Two upright plates form the thigh of a robot's folding column, but only the left one reaches the knee, so this part must join them and hand over what the right one carries: up to 1.3 kN along the thigh, acting 74 mm from the middle. The plates' inner faces are 90 mm apart; with heights from the knee axis and distances from the plates' centre line, each plate is 62 mm wide and has 6.6 mm holes 22 mm to either side at heights 110 and 205, where M6 x 20 screws clamp 7 mm. Joint drives leave the room between heights 70 and 270 free; 100 are needed a year.

The load arrives off centre. At the left plate it makes 1,300 N x 0.119 m = 155 N m, and the two rows of screws, 95 mm apart, turn that into about 0.8 kN per screw. A few loose posts would leave the plates free to lean, so I use one box, 62 x 150 x 90 mm, that bears on both plates over its whole outline.

Solid, it would weigh 2.3 kg. Two pockets right through from plate to plate bring it to about 0.84 kg. They leave 4 mm walls at the sides and webs of 18.5 and 17.5 mm where the screws go in. The M6 holes are 18 mm deep for 13 mm of thread.

It is milled from 6061, half way from each side, so that the cutter reaches 45 mm instead of 90. The pockets' 9 mm corners suit a 16 mm cutter.

The part in CadQuery (millimetres):

```python
"""Thigh spacer."""

import math
import cadquery as cq

PITCH = {2: 0.4, 2.5: 0.45, 3: 0.5, 4: 0.7, 5: 0.8, 6: 1, 8: 1.25}


def tap_depth(m, engaged):
    """How deep a blind hole is drilled for a screw that goes in so far."""
    return math.ceil(engaged + 3.5 * PITCH[m])


THIGH_HALF = 31
THIGH_WEB_Y = (45, 58)
THIGH_SPACER_Z = (100, 250)
THIGH_SHIFT = -8    # the frame runs in front of the line from knee to hip
SPACER_SCREWS = [(THIGH_SHIFT + x, z) for x in (-22, 22) for z in (110, 205)]

(z0, z1), y = THIGH_SPACER_Z, THIGH_WEB_Y[0]


def rounded_block(z, width, height, r):
    """A block across the whole spacer, centred at that height, its edges along y rounded."""
    return (
        cq.Workplane("XZ", origin=(THIGH_SHIFT, 0, z))
        .rect(width, height)
        .extrude(y, both=True)
        .edges("|Y")
        .fillet(r)
    )


holes = (
    cq.Workplane("XZ", origin=(0, y, 0))
    .pushPoints(SPACER_SCREWS)
    .circle(6 / 2)
    .extrude(tap_depth(6, 14))
)

spacer = (
    rounded_block((z0 + z1) / 2, 2 * THIGH_HALF, z1 - z0, 4)
    .cut(rounded_block(157.5, 2 * THIGH_HALF - 8, 78, 9))
    .cut(rounded_block(230, 2 * THIGH_HALF - 8, 32, 9))
    .cut(holes)
    .cut(holes.mirror("XZ"))
)

result = spacer
```
